- Links two levelling rods of a robot at its elbow, and turns freely there. Datum: elbow axis and the forearm's outer hub face; x to the rear, y up, z outward.
- Turns on two ball bearings, 200 mm outside, 20 wide each, from z 18 to 58. A ring with eight M4 on a 214 mm circle clamps their outer rings from outside.
- Rear rod: pivot at (367, 212), middle plane z −50. Pin 25 mm, pressed in, gripped from z −23 to 70, with a nut.
- Front rod: pivot at (−218, 212), middle plane z 92. Pin 32 mm, gripped from z −5 to 65, four M5 on 45 mm at its inner end.
- The forearm's beam, below the front pivot, reaches z 11, and the 30 mm bumper on it z 18.
- Rods: 0.9 kN at rest. Crash: the bumper, centred on z 3, strikes upward, leaning 21° to the rear, 42 mm under the front pivot; the rear rod pushes back with 25 kN.
- Every kilogram loads the shoulder. 300 a year.

Weight counts here, so the part is A356, sand-cast and hardened to T6, with a large window between hub and lugs.

The hub is 228 mm across, bored 200 mm from outside against a 4 mm lip. The seat is 39.3 mm deep for 40 mm of bearings, so the clamping ring presses on them and not on the hub, even if both rings are slightly narrow.

The rear rod's force acts almost 80 mm beside the web's middle, which twists and bends it. The web is therefore 33 mm thick at the front lug and grows by 2° to about 53 mm at the rear one. Shallow panels take metal out of its outer face.

The lugs are as long as the pins' grips, 93 and 70 mm. A crash brings the worst notch to an estimated 155 MPa, against 165 for the alloy. That is tight, and the first casting to check.

The part in CadQuery (millimetres):

```python
"""Rocker. X and Y are the brief's. Z points inward, from a zero 35 inside the forearm's hub face: the brief's z is -35 - Z."""

import math
import cadquery as cq

REAR_SIDE, FRONT_SIDE = (367, 212), (-218, 212)  # short sides of the two parallelograms
DRAFT, STOCK, LEAD = 1.5, 3, 0.8  # foundry draft, machining stock, lead-in chamfer
EDGE_BREAK = 0.8  # where a milled face runs out on a cast wall, whose place scatters
CLAMP_GAP = 0.7
PITCH = {4: 0.7, 5: 0.8}
CORE = {4: 3.3, 5: 4.2}
UP, DOWN = 1, -1  # the way a machined face looks
ORIGIN = (0, 0)


def polar(r, angle, about=ORIGIN):
    return (about[0] + r * math.cos(math.radians(angle)), about[1] + r * math.sin(math.radians(angle)))


def ring(pcd, count, start=0, about=ORIGIN):
    return [polar(pcd / 2, start + 360 * k / count, about) for k in range(count)]


def drafted(r, height, draft=DRAFT):
    """What is left of a boss's radius at a height over the parting."""
    return r - abs(height) * math.tan(math.radians(draft))


def turned(profile, way, level, points=(ORIGIN,), arc=(0, 360)):
    """Solids of revolution from (diameter, height) corners, set on a face that looks along `way` at `level`."""
    start, end = arc
    tool = (
        cq.Workplane("XZ")
        .polyline([(d / 2, level + way * z) for d, z in profile])
        .close()
        .revolve(end - start, (0, 0, 0), (0, 1, 0))
        .rotate((0, 0, 0), (0, 0, 1), start)
        .val()
    )
    return cq.Workplane("XY").pushPoints(list(points)).eachpoint(lambda loc: tool.moved(loc))


def seat(way, level, at, d, depth, fit=False):
    """A machined round face or bore: its floor lies at level, its mouth `depth` above. fit: finished to H7, with a lead-in."""
    mouth = [(d, depth - LEAD), (d + 2 * LEAD, depth)] if fit else [(d, depth)]
    return turned([(0, 0), (d, 0), *mouth, (0, depth)], way, level, [at])


def rim(way, level, at, r, arc=(0, 360)):
    """The broken outer edge of a round machined face. arc: the bearings between which it stands free."""
    r = drafted(r, level - ROCKER_PARTING)
    inner, outer = 2 * (r - 2 * EDGE_BREAK), 2 * (r + EDGE_BREAK)
    return turned([(inner, EDGE_BREAK), (outer, EDGE_BREAK), (outer, -2 * EDGE_BREAK)], way, level, [at], arc)


def tapped(way, level, points, size, length):
    d, depth = CORE[size], length + 3 * PITCH[size]
    side = [(size, 0), (size, -length), (d, -length), (d, -depth), (0, -depth - 0.3 * d), (0, 0)]
    return turned(side, way, level, points)


def disc(at, r):
    return cq.Face.makeFromWires(cq.Wire.makeCircle(r, cq.Vector(*at, 0), cq.Vector(0, 0, 1)))


def outline(*corners):
    """A polygon of (x, y) or (x, y, radius) corners."""
    clockwise = sum(a[0] * b[1] - b[0] * a[1] for a, b in zip(corners, corners[1:] + corners[:1])) < 0
    points = [cq.Vector(c[0], c[1], 0) for c in corners[:: -1 if clockwise else 1]]
    face = cq.Face.makeFromWires(cq.Wire.makePolygon(points, close=True))
    for x, y, r in (c for c in corners if len(c) == 3):
        corner = min(face.Vertices(), key=lambda v: math.hypot(v.X - x, v.Y - y))
        face = face.fillet2D(r, [corner])
    return face


def drawn(shape, level, height, draft=DRAFT):
    """The shape at a level, drawn up or (height below 0) down with draft."""
    body = cq.Workplane(obj=cq.Solid.extrudeLinear(shape, cq.Vector(0, 0, abs(height)), draft))
    return (body if height > 0 else body.mirror("XY")).translate((0, 0, level))


def slab(shape, low, high, parting):
    """The shape at the parting, drawn to both sides with draft."""
    return drawn(shape, parting, high - parting).union(drawn(shape, parting, low - parting))


def window(shape, parting, reach):
    """The sand that forms an opening, narrowest at the parting."""
    return drawn(shape, parting - reach, reach).union(drawn(shape, parting + reach, -reach))


def blend(part, boss, radius):
    """Joins a boss to the part and fillets the edges where they meet."""
    old = cq.Compound.makeCompound(part.edges().vals() + boss.edges().vals())

    def is_new(edge):
        return old.distance(cq.Vertex.makeVertex(*edge.positionAt(0.5).toTuple())) > 1e-3

    return part.union(boss).edges().filter(is_new).fillet(radius)


LUG = 70
LUG_R = 42
PIN_D = 32
PIN_PCD = 45

ROCKER_BEARING, ROCKER_BEARING_Z = (160, 200, 20), -53
ROCKER_HUB_R, ROCKER_WEB, ROCKER_PARTING = 114, (-90, -57), -66
ROCKER_WEDGE = 2  # degrees: from the front lug the web thickens toward the rear rod, whose force acts 80 beside it
ROCKER_FACE = ROCKER_BEARING_Z - 2 * ROCKER_BEARING[2] + CLAMP_GAP
FRONT_LUG, REAR_LUG, REAR_LUG_LENGTH, REAR_LUG_R, STUD_D = -30, -12, 93, 46, 25
OUTER_RETAINER_POINTS, ROCKER_LIP = ring(214, 8, 22.5), 192
ROCKER_CUTS = [
    seat(UP, ROCKER_BEARING_Z + 4, ORIGIN, 2 * ROCKER_HUB_R + 4, STOCK + 1),
    seat(DOWN, ROCKER_FACE, ORIGIN, 2 * ROCKER_HUB_R + 4, STOCK + 1),
    seat(DOWN, ROCKER_BEARING_Z + 5, ORIGIN, ROCKER_LIP, 45),
    seat(DOWN, ROCKER_BEARING_Z, ORIGIN, ROCKER_BEARING[1], ROCKER_BEARING_Z - ROCKER_FACE, fit=True),
    # the faces of the lugs and the bores for their pins
    seat(UP, FRONT_LUG, FRONT_SIDE, 2 * LUG_R + 6, STOCK + 1),
    seat(UP, FRONT_LUG - LUG - 0.5, FRONT_SIDE, PIN_D, LUG + 0.5, fit=True),
    seat(DOWN, REAR_LUG - REAR_LUG_LENGTH, REAR_SIDE, 2 * REAR_LUG_R + 6, STOCK + 1),
    seat(UP, REAR_LUG, REAR_SIDE, 2 * REAR_LUG_R + 6, STOCK + 1),
    seat(UP, REAR_LUG - REAR_LUG_LENGTH - 0.5, REAR_SIDE, STUD_D, REAR_LUG_LENGTH + 0.5, fit=True),
    rim(UP, ROCKER_BEARING_Z + 4, ORIGIN, ROCKER_HUB_R, (110, 345)),
    rim(DOWN, ROCKER_FACE, ORIGIN, ROCKER_HUB_R),
    rim(UP, FRONT_LUG, FRONT_SIDE, LUG_R + 1),
    rim(UP, REAR_LUG, REAR_SIDE, REAR_LUG_R + 1),
    rim(DOWN, REAR_LUG - REAR_LUG_LENGTH, REAR_SIDE, REAR_LUG_R + 1),
]
ROCKER_HOLES = {
    "retainer": tapped(DOWN, ROCKER_FACE, OUTER_RETAINER_POINTS, 4, 12),
    "pin": tapped(UP, FRONT_LUG, ring(PIN_PCD, 4, 45, FRONT_SIDE), 5, 12),
    "clamps": cq.Workplane("XY", origin=(0, 0, ROCKER_WEB[0])).pushPoints([(-138, 104), (286, 215)]).circle(6.6 / 2).extrude(54),  # for the fixture
}


def rocker_plan():
    wire = (
        cq.Workplane("XY")
        .moveTo(378, 253)
        .threePointArc((90, 299), (-226, 249))
        .lineTo(-244, 186)
        .threePointArc((-166, 108), (-96, -4))
        .lineTo(94, -14)
        .threePointArc((222, 130), (372, 171))
        .close()
        .val()
    )
    face = cq.Face.makeFromWires(wire)
    return face.fillet2D(12, face.Vertices())


def rocker_opening():
    opening = outline((-172, 203, 42), (20, 235, 600), (190, 235, 44), (190, 168, 36), (60, 70), (-72, 70))
    opening = opening.cut(disc(ORIGIN, ROCKER_HUB_R + 14)).Faces()[0]
    return opening.fillet2D(22, [v for v in opening.Vertices() if v.Y < 125])


def rocker_pattern():
    far, near = ROCKER_WEB
    panel = outline((-164, 218, 6), (-162, 252, 14), (80, 303, 1100), (312, 263, 22), (312, 178, 22), (196, 138, 240), (124, 58, 5), (108, 90, 5), (201, 160, 46), (201, 246, 55), (20, 246, 610))
    small_panel = outline((-188, 166, 5), (-106, 62, 5), (-92, 82, 5), (-168, 172, 5))
    slope = math.tan(math.radians(ROCKER_WEDGE))
    above = cq.Workplane(cq.Plane((*FRONT_SIDE, near), (1, 0, slope), (-slope, 0, 1))).rect(2000, 2000).extrude(100)

    web = (
        slab(rocker_plan(), far, REAR_LUG - 12, ROCKER_PARTING)
        .cut(window(rocker_opening(), ROCKER_PARTING, 45))
        .cut(above)
    )
    web = web.faces().sort(lambda f: f.Area())[-2:].edges().fillet(5)
    for shape in (panel, small_panel):
        web = web.cut(drawn(shape, far, 5, draft=25))

    hub = slab(disc(ORIGIN, ROCKER_HUB_R), ROCKER_FACE - STOCK, ROCKER_BEARING_Z + 4 + STOCK, ROCKER_PARTING)
    front_lug = slab(disc(FRONT_SIDE, LUG_R + 1), FRONT_LUG - LUG, FRONT_LUG + STOCK, ROCKER_PARTING)
    rear_lug = slab(disc(REAR_SIDE, REAR_LUG_R + 1), REAR_LUG - REAR_LUG_LENGTH - STOCK, REAR_LUG + STOCK, ROCKER_PARTING)
    return blend(blend(web.union(hub), front_lug, 4), rear_lug, 4)


rocker = rocker_pattern()
for tool in [*ROCKER_CUTS, *ROCKER_HOLES.values()]:
    rocker = rocker.cut(tool)

result = rocker
```
